This is one of two side walls of a hollow jib that carries a patient hoist's rope. Take the column's front face and the jib's bottom seam as zero. The roof's inner faces lie 272 mm up and 144 mm back, joined by a 54 mm bevel at 45°, and the roof turns down over the nose with its inner face 830 mm ahead. The floor's upper face is 143 mm up from 830 to 300 mm ahead, then slopes to 33 mm up at the column and drops, 4 mm behind the column's front face, to the band on which the wall stands. Roof and floor are bent to a radius of 8 mm on these faces. The wall's outer face is 159 mm from the centre line as far as 40 mm ahead, and narrows toward 104 mm at 850 mm ahead. The rope pulls down with 1,350 N, 750 mm ahead, shared by both walls. 100 a year, painted, indoors.

The wall works as a web standing on edge. Its worst section is 300 mm ahead, where it is still only 129 mm high: 675 N × 450 mm on 4 × 129² / 6 gives 27 MPa. Strength would allow thinner sheet, but 4 mm S235 takes the long weld seams to roof and floor with less warping.

The profile is laser-cut so that its edges butt against the roof's inside and the floor's top, which locates the jib's plates on each other for welding. It deepens from 129 mm at the nose to 272 mm at the column, as the moment grows. A single bend of about 4°, 40 mm ahead of the column, turns the wall from the column's width toward the narrower nose. Its cut edges are chamfered 0.2 mm.

The model, in CadQuery:

```python
"""Front jib side. x runs from the centre line, with this wall on -x, y back from the column's front face, and z up from the ground: the jib's bottom seam lies at z = 2162."""

import math
import cadquery as cq

EDGE_BREAK = 0.2
COLUMN_HALF = 159
COLUMN_DEEP = 150
COLUMN_WALL = 6
BAND_TOP = 2162
JIB_NOSE = -830
JIB_NOSE_HALF = 104
JIB_TOP = 2434
JIB_LOW = 2305
JIB_SIDE_T = 4
JIB_ROOF = [(COLUMN_DEEP - COLUMN_WALL, BAND_TOP), (COLUMN_DEEP - COLUMN_WALL, 2380), (90, JIB_TOP), (JIB_NOSE, JIB_TOP), (JIB_NOSE, JIB_LOW)]
JIB_BELLY = [(JIB_NOSE, JIB_LOW), (-300, JIB_LOW), (JIB_SIDE_T, 2195), (JIB_SIDE_T, BAND_TOP)]
CORNER_R = 8
BEND_Y = -40
BEND_R = 10
BEND_INNER_R = BEND_R - JIB_SIDE_T
FLANK_END = JIB_NOSE - 20
TURN = math.atan2(COLUMN_HALF - JIB_NOSE_HALF, BEND_Y - FLANK_END)


def bend(radius, angle):
    """A point on the bend, at an angle from where it leaves the column's side."""
    return (
        -COLUMN_HALF + BEND_R - radius * math.cos(angle),
        BEND_Y + BEND_R * math.tan(TURN / 2) - radius * math.sin(angle),
    )


# The side view, with its corners rounded except at the seam and under the nose
profile = (
    cq.Workplane("YZ")
    .polyline(JIB_ROOF + JIB_BELLY[1:])
    .close()
    .extrude(-2 * COLUMN_HALF)
    .edges("|X and (not <Z)")
    .filter(lambda e: math.hypot(e.Center().y - JIB_NOSE, e.Center().z - JIB_LOW) > 1)
    .fillet(CORNER_R)
)

# The bent sheet, cut to the side view
side = (
    cq.Workplane("XY", origin=(0, 0, BAND_TOP))
    .moveTo(-COLUMN_HALF, COLUMN_DEEP + 10)
    .lineTo(*bend(BEND_R, 0))
    .threePointArc(bend(BEND_R, TURN / 2), bend(BEND_R, TURN))
    .lineTo(-JIB_NOSE_HALF, FLANK_END)
    .lineTo(-JIB_NOSE_HALF + JIB_SIDE_T * math.cos(TURN), FLANK_END + JIB_SIDE_T * math.sin(TURN))
    .lineTo(*bend(BEND_INNER_R, TURN))
    .threePointArc(bend(BEND_INNER_R, TURN / 2), bend(BEND_INNER_R, 0))
    .lineTo(-COLUMN_HALF + JIB_SIDE_T, COLUMN_DEEP + 10)
    .close()
    .extrude(JIB_TOP - BAND_TOP)
    .intersect(profile)
)

# Chamfer the cut edges on both sides of the sheet, but not the bend lines
side = (
    side.edges("not |X")
    .filter(lambda e: e.geomType() != "LINE" or abs(e.Center().y - BEND_Y) > 1)
    .chamfer(EDGE_BREAK)
)

result = side
```
